An air plenum in an overhead filter unit needs one end shut. Measured from the outlet face, the floor's top is at 101.5 mm and the roof's underside at 329 mm; the side walls' inner faces are 573 mm apart. All of these are stainless sheet, 1 to 1.5 mm thick. The closing face must stand 530 mm from the casing's centre. Just inside it, nut plates under the roof reach out to 530 mm, and the floor's upturned side edges end at 529.5 mm; outside it 17 mm is free along the floor, roof and side walls. The plenum holds up to 300 Pa, and its joints are caulked afterwards. The unit is made 600 times a year.

The load is small: 300 Pa on 573 × 227.5 mm is 39 N. One millimetre of 304 is enough, bowing about half a millimetre at most, and it welds to its stainless neighbours without a change of metal.

I make it a shallow pan, laser cut and folded on four sides. Each 16 mm flange gives a land for spot welds against floor, roof or side wall, and stiffens the edge.

The flanges point away from the plenum. Turned inward, the top one would run into the nut plates and the side ones into the floor's upturned edges.

The flanges stop short of the corners so that the brake can fold all four. That leaves a small opening at each corner, which the caulking closes.

The part in CadQuery (millimetres):

```python
"""End wall."""

import math

import cadquery as cq

WIDTH = 575
HEIGHT = 330
SEAM = 100
SIDE = WIDTH / 2
THIN = 1
MEDIUM = 1.5
OUTLET_L = 1005
OUTLET_X = 17.5
WALL_FLANGE = 16
PLENUM_L = OUTLET_L + 20
BOTH = (-1, 1)


def flange(corner, out, up, length, height, t):
    """A square bend and its leg, about the middle of the outer corner line."""
    plane = cq.Plane(origin=corner, xDir=out, normal=cq.Vector(*out).cross(cq.Vector(*up)))
    c = math.sqrt(0.5)
    return (
        cq.Workplane(plane)
        .moveTo(-2 * t, 0)
        .threePointArc((-2 * t + 2 * t * c, 2 * t - 2 * t * c), (0, 2 * t))
        .lineTo(0, height)
        .lineTo(-t, height)
        .lineTo(-t, 2 * t)
        .threePointArc((-2 * t + t * c, 2 * t - t * c), (-2 * t, t))
        .close()
        .extrude(length / 2, both=True)
    )


s = 1

x, low, high, side = OUTLET_X + s * PLENUM_L / 2, SEAM + MEDIUM, HEIGHT - THIN, SIDE - THIN
middle, wide, tall = (low + high) / 2, 2 * side - 4 * THIN, high - low - 4 * THIN
wall = cq.Workplane("XY").box(THIN, wide, tall).translate((x + s * THIN / 2, 0, middle))
for k, z in zip(BOTH, (low, high)):
    wall = wall.union(flange((x, 0, z), (0, 0, k), (s, 0, 0), wide, WALL_FLANGE, THIN))
    wall = wall.union(flange((x, k * side, middle), (0, k, 0), (s, 0, 0), tall, WALL_FLANGE, THIN))

result = wall
```
